A spring-applied brake in a robot joint needs a magnet body that houses its coil and springs and pulls a 1.5 mm steel armature back by 0.15 mm against 40 N. It sits on a plate with a 17 mm bore and three M2 threads, evenly spaced on a 29.6 mm circle, and from that plate's face to the armature there is at most 6 mm; a 13 mm hub turns in its centre, and four posts leave a free circle of 35.1 mm. The bought coil measures 18.2 to 25 mm across and 4 mm deep, with a 2 mm wide fuse and its leads going out at one side, and the six springs are 2.5 mm thick and must be 4.4 mm long with the armature away; the joint runs dry at −20 to 80 °C, and 1,500 bodies are needed a year.

The body is part of the magnetic circuit, so it has to be soft steel; 11SMnPb30 also turns well. It is 34 mm across and 5.5 mm long, with a 14 mm bore that clears the hub by 0.5 mm and a 16.98 mm spigot for the plate.

The coil's seat, 18 to 25.2 mm and 4.2 mm deep, leaves an inner pole of 100 mm² and an outer one of about 350. A pull of 40 N takes √(2μ₀ × 40 / (1/100 + 1/350 per mm²)) = 88 µWb. That is 0.9 T in the inner pole and 1.2 T in the 1.3 mm back, which this steel carries.

The springs stand in the wide outer pole, in pockets 2.7 mm across and 4.25 mm deep, with 0.85 mm of steel on each side. Pocket plus gap makes their 4.4 mm. The screws pass between them, and a 3.2 mm slot lets fuse and leads out. Zinc keeps rust off.

The part in CadQuery (millimetres):

```python
"""Brake body."""

from math import cos, radians, sin
import cadquery as cq

EDGE, LEAD_IN = 0.2, 0.3
PILOT_PLAY = 0.02
M16, M2, M25 = 1.6, 2, 2.5
CLEAR = {M16: 1.8, M2: 2.2, M25: 2.7}


def ring_of(circle, count, first=0):
    """(x, y) of evenly spaced places on a circle."""
    turns = [radians(first + 360 * k / count) for k in range(count)]
    return [(circle / 2 * cos(t), circle / 2 * sin(t)) for t in turns]


REAR_LIP_D = 17
BRAKE_D, BRAKE_BORE, BRAKE_L, BRAKE_PILOT_L = 34, 14, 5.5, 0.7
COIL_SEAT = (18, 25.2, 4.2)
COIL_SLOT_W = 3.2
BRAKE_CIRCLE, BRAKE_TURN = 29.6, 60
BRAKE_SCREWS = ring_of(BRAKE_CIRCLE, 3, BRAKE_TURN)
BRAKE_SPRINGS = ring_of(BRAKE_CIRCLE, 6, 30)
SPRING_POCKET_D = 2.7
SPRING_POCKET = 4.25
BRAKE_OUT = [(REAR_LIP_D - PILOT_PLAY, -BRAKE_PILOT_L, LEAD_IN), (REAR_LIP_D - PILOT_PLAY, 0), (BRAKE_D, 0, EDGE), (BRAKE_D, BRAKE_L, EDGE)]
BRAKE_IN = [(BRAKE_BORE, -BRAKE_PILOT_L), (BRAKE_BORE, BRAKE_L, EDGE)]


def corners(outside, inside):
    """The (radius, z) corners round a turned piece's half section, with its chamfers cut."""
    loop = [*outside, *reversed(inside)]
    points = [cq.Vector(p[0] / 2, p[1]) for p in loop]
    result = []
    for k, (point, given) in enumerate(zip(points, loop)):
        beside = (points[k - 1], points[(k + 1) % len(loop)])
        result += [point + (p - point).normalized() * given[2] for p in beside] if len(given) > 2 else [point]
    return [(p.x, p.y) for p in result]


def half_section(outside, inside):
    return cq.Workplane("XZ").polyline(corners(outside, inside)).close()


def from_rear(z):
    return cq.Workplane("XY", origin=(0, 0, z))


body = half_section(BRAKE_OUT, BRAKE_IN).revolve(360, (0, 0, 0), (0, 1, 0))

# the coil's seat and the way for its leads
body = (
    body.copyWorkplane(from_rear(BRAKE_L))
    .circle(COIL_SEAT[1] / 2)
    .circle(COIL_SEAT[0] / 2)
    .cutBlind(-COIL_SEAT[2])
    .moveTo(BRAKE_CIRCLE / 2, 0)
    .rect(BRAKE_D / 5, COIL_SLOT_W)
    .cutBlind(-COIL_SEAT[2])
)

body = (
    body.copyWorkplane(from_rear(BRAKE_L))
    .pushPoints(BRAKE_SCREWS)
    .hole(CLEAR[M2])
    .pushPoints(BRAKE_SPRINGS)
    .hole(SPRING_POCKET_D, SPRING_POCKET)
)

result = body
```
